The thumb works a pipette's plunger through this stem, and the fingers turn it to set the volume. Heights are from its lower end.
- Spindle: a 3.2 mm square with corners on 4 mm, its end face at 6.7. An M2 x 8 screw with a 3.8 mm head, driven from above, reaches 5.5 mm into it.
- The lower end meets a nut at the lowest setting. To get there it passes an 8.2 mm hole in a sprung sleeve and an 8.6 mm hole in the handle.
- At the end of delivery, a face at 7.7 must land on that sleeve's floor, inside its 10.8 mm bore.
- Above the sleeve, a fixed 10.6 mm bore guides the stem.
- A thumb cap covers 34.4 to 40.5. Its bore is 16.7 mm, with two beads at 16 mm that need a ledge at 35.9, and eight keys, 0.8 mm wide, hang 1.5 mm from its ceiling.
- 35 N of thumb, 50 N mm of turning, 70% ethanol.
- 20,000 a year.

Two of the pipette's stops are faces of this one moulding, so the distance between them is set by the tool. The lower end stops the dial. The shoulder 7.7 mm above it ends the delivery. It bears on the sleeve between 8.2 and 9.9 mm diameter, and 35 N over 24 mm² is 1.5 MPa.

Acetal suits a stem that slides at every stroke and must keep its length. The stem grows from 9.9 to 10.4 mm as mould draft, and runs in the 10.6 mm guide with at least 0.1 mm a side.

A hollow from the top leaves a wall of about 1.7 mm, so the stem cools evenly, and gives the screwdriver a way in. The screw clamps a 2.5 mm floor onto the spindle's end. The square socket tapers to 3.22 mm, which leaves little play in the dial, and a cone at its mouth leads the spindle in.

The head is widest at the ledge for the cap's beads. The mould parts there, so no slide is needed. Eight keyways, 1 mm wide, take the turning torque.

The part in OpenSCAD (millimetres):

```openscad
// Knob. Hollow stem: its shoulder makes the first stop and its chamfered spigot the dial's lower stop.

$fn = 96;

DRAFT = 0.6;
PLAY = 0.2;                     // running room between mouldings
SPINDLE_D = 5;
PITCH = 0.8;
UL_A_TURN = 10;
UL_MIN = 20;
UL_SET = 50;
STROKE_MIN = UL_MIN / UL_A_TURN * PITCH;
STROKE_SET = UL_SET / UL_A_TURN * PITCH;
OVERRUN = PITCH / 2;            // the dial's stops lie 5 µL outside the range
BLOW_OUT = 3;
PARTITION_Z0 = 81.5;
PARTITION_Z1 = 83.5;
SPINDLE_Z = 24.5;
SPINDLE_L = 66.5;
KNOB_Z = PARTITION_Z0 + STROKE_SET - STROKE_MIN + OVERRUN;
SOCKET_L = SPINDLE_Z + SPINDLE_L - KNOB_Z;
SQUARE_AF = 3.2;
SQUARE_D = 4;
SCREW_D = 2;
KNOB_FLOOR = 2.5;
STEM_D = 10.4;
SPIGOT_D = 7.8;
KNOB_HEAD_D = 16.6;
CAP_Z = 118.7;
CAP_H = 7.3;
CAP_WALL = 1.2;
KEYS = 8;
KEY_T = 0.8;
KEY_H = 1.5;
KEY_L = 3;
BLOW_Z = PARTITION_Z1 + BLOW_OUT;
BLOW_FLOOR = 1.5;
eps = 0.01;

shoulder = BLOW_Z + BLOW_FLOOR + STROKE_SET - KNOB_Z;
head = CAP_Z - KNOB_Z;
top = head + CAP_H - CAP_WALL;
floor_z = SOCKET_L + KNOB_FLOOR;
r = KNOB_HEAD_D / 2;

// A solid of revolution about z from [radius, height] points.
module turned(points) {
    rotate_extrude() polygon(points);
}

// Square with rounded corners, narrowing upwards by the draft.
module socket() {
    inset = SOCKET_L * tan(DRAFT);
    corner_r = SQUARE_D / 2 + 0.15;
    af = SQUARE_AF + 0.16;
    intersection() {
        cylinder(h = SOCKET_L, r1 = corner_r, r2 = corner_r - inset);
        linear_extrude(height = SOCKET_L, scale = (af - 2 * inset) / af)
            square(af, center = true);
    }
}

difference() {
    turned([
        [0, 0], [SPIGOT_D / 2 - 0.6, 0], [SPIGOT_D / 2 - 0.1, 1],
        [SPIGOT_D / 2, shoulder], [STEM_D / 2 - 0.25, shoulder],
        [STEM_D / 2, head - 1.5], [STEM_D / 2 + 0.6, head - 0.9],
        [r - 0.9, head - 0.5], [r - 0.35, head],
        [r - 0.33, head + 1.5], [r, head + 1.5],
        [r - 0.05, top], [r - 2.1, top],
        [r - 2.2, head + 1.4], [3.6, head + 0.8],
        [3.2, floor_z], [0, floor_z]
    ]);

    socket();

    // leads the square in
    lead_h = 0.9;
    lead_slope = (SPINDLE_D - SQUARE_AF) / 2 / lead_h;
    translate([0, 0, -eps])
        cylinder(h = lead_h + eps, r1 = SPINDLE_D / 2 + eps * lead_slope, r2 = SQUARE_AF / 2);

    translate([0, 0, -eps])
        cylinder(h = floor_z + 2 * eps, r = SCREW_D / 2 + 0.1);

    // keyways for the cap
    for (i = [0 : KEYS - 1])
        rotate([0, 0, i * 360 / KEYS])
            translate([r - 1, 0, top])
                cube([KEY_L, KEY_T + PLAY, 2 * (KEY_H + PLAY)], center = true);
}
```
